Each side of a drone's landing gear has two of these cross-pieces between a pair of parallel legs, which makes 2,000 a year. With the datum midway between the legs and z along them, the legs are 15 mm tubes at y = ±48 mm, with 2.5 mm holes along y at z = 0 for spring pins; the battery bay hangs on the upper piece by two 14 mm wide sheet ears with M3 nuts, which lie against its inboard side at y = ±31 mm. Full thrust loads the upper piece with 150 N along the legs, and the same piece should serve above and below.

I want the grip on the leg and the fixing of the bay to share one screw. Each end is a collar, 26 mm tall, with a 1.5 mm slit running inward past y = ±31 mm. An M3 bolt there closes the slit on the leg, and on the upper piece it also holds the bay's ear. On the lower one it takes a locknut.

Friction alone should not carry the 150 N, so each collar has a 2.5 mm hole in its outer side for the spring pin, which sees about 75 N.

The bar between is 9 mm wide and 14 mm tall, deepest in the direction of the load. Three 3 mm slots leave walls of about 3 mm, which mould without sinks. Collars, slits and slots all draw along the legs, so a two-plate mould in glass-filled nylon does, and a jig drills the cross holes.

CAD program (build123d, mm):

```python
"""Rung."""

from math import radians, tan
from build123d import *

DRAFT, CORE_DRAFT = 1, 0.5
CLEAR = {2.5: 2.9, 3: 3.4, 4: 4.5}  # ISO 273 clearance holes
LEG_D = 15
LEG_Y = 48
FITTING_D = 19.5
RUNG_COLLAR, RUNG_H, RUNG_W, RUNG_BOLT_Y = 26, 14, 9, 31
RUNG_SLOTS, RUNG_SLOT = (0, 12.5, -12.5), (3, 10, 1)  # middles; width, length and corner
RUNG_SLITS, RUNG_SLIT = (33, -33), (1.5, 26, 0.5)  # the clamps' slits, narrow between stout jaws
RUNG_PIN_D = 2.5  # nominal diameter: that of the drilled hole
CUT = Mode.SUBTRACT


def lean(height, angle=DRAFT):
    return abs(height) * tan(radians(angle))


def outline(points, plane=Plane.XY, corner=0):
    with BuildSketch(plane) as sketch:
        Polygon(*points, align=None)
        if corner:
            fillet(sketch.vertices(), corner)
    return sketch.sketch


def turned(profile, plane=Plane.XY, arc=360, mode=Mode.ADD):
    """Revolves (radius, height) points about the plane's normal, starting from its x."""
    section = Plane(plane.origin, plane.x_dir, -plane.y_dir)
    return revolve(outline(profile, section), Axis(plane.origin, plane.z_dir), arc, mode=mode)


def posts(spots, d, root, tip, draft=DRAFT, plane=Plane.XY, mode=Mode.ADD):
    """Round bosses, or holes, of diameter d at the tip; they widen toward the root by their draft."""
    with BuildPart(mode=Mode.PRIVATE) as post:
        turned([(0, root), (d / 2 + lean(tip - root, draft), root), (d / 2, tip), (0, tip)])
    add([post.part.moved(plane.location * Pos(*spot)) for spot in spots], mode=mode)


def holes(spots, d, start, end, plane=Plane.XY):
    posts(spots, d, start, end, 0, plane, CUT)


def pad(place, length, width, corner, root, tip, draft=DRAFT, mode=Mode.ADD):
    """A drafted rib, lug or pocket with the given sizes at its tip."""
    sections = []
    for z, grow in ((root, lean(tip - root, draft)), (tip, 0)):
        with BuildSketch(Plane(place).offset(z)) as section:
            if corner:
                RectangleRounded(length + 2 * grow, width + 2 * grow, corner + grow)
            else:
                Rectangle(length + 2 * grow, width + 2 * grow)
        sections.append(section.sketch)
    return loft(sections, ruled=True, mode=mode)


drilled = True

with BuildPart() as rung:
    posts([(0, LEG_Y), (0, -LEG_Y)], FITTING_D - 0.5, 0, RUNG_COLLAR / 2)
    pad(Pos(), RUNG_W - 2 * lean(RUNG_H / 2), 2 * LEG_Y, 0, 0, RUNG_H / 2)
    for y in (LEG_Y, -LEG_Y):
        posts([(0, y)], LEG_D, RUNG_COLLAR / 2, 0, CORE_DRAFT, mode=CUT)
    for y in RUNG_SLOTS:
        pad(Pos(0, y), *RUNG_SLOT, RUNG_COLLAR / 2, 0, mode=CUT)
    for y in RUNG_SLITS:
        pad(Pos(0, y), *RUNG_SLIT, RUNG_COLLAR / 2, 0, mode=CUT)
    mirror(about=Plane.XY)
    if drilled:
        holes([(RUNG_BOLT_Y, 0), (-RUNG_BOLT_Y, 0)], CLEAR[3], -RUNG_W, RUNG_W, Plane.YZ)
        for side in (1, -1):
            holes([(0, 0)], RUNG_PIN_D, side * LEG_Y, side * (LEG_Y + FITTING_D), Plane.XZ)

result = rung.part
```
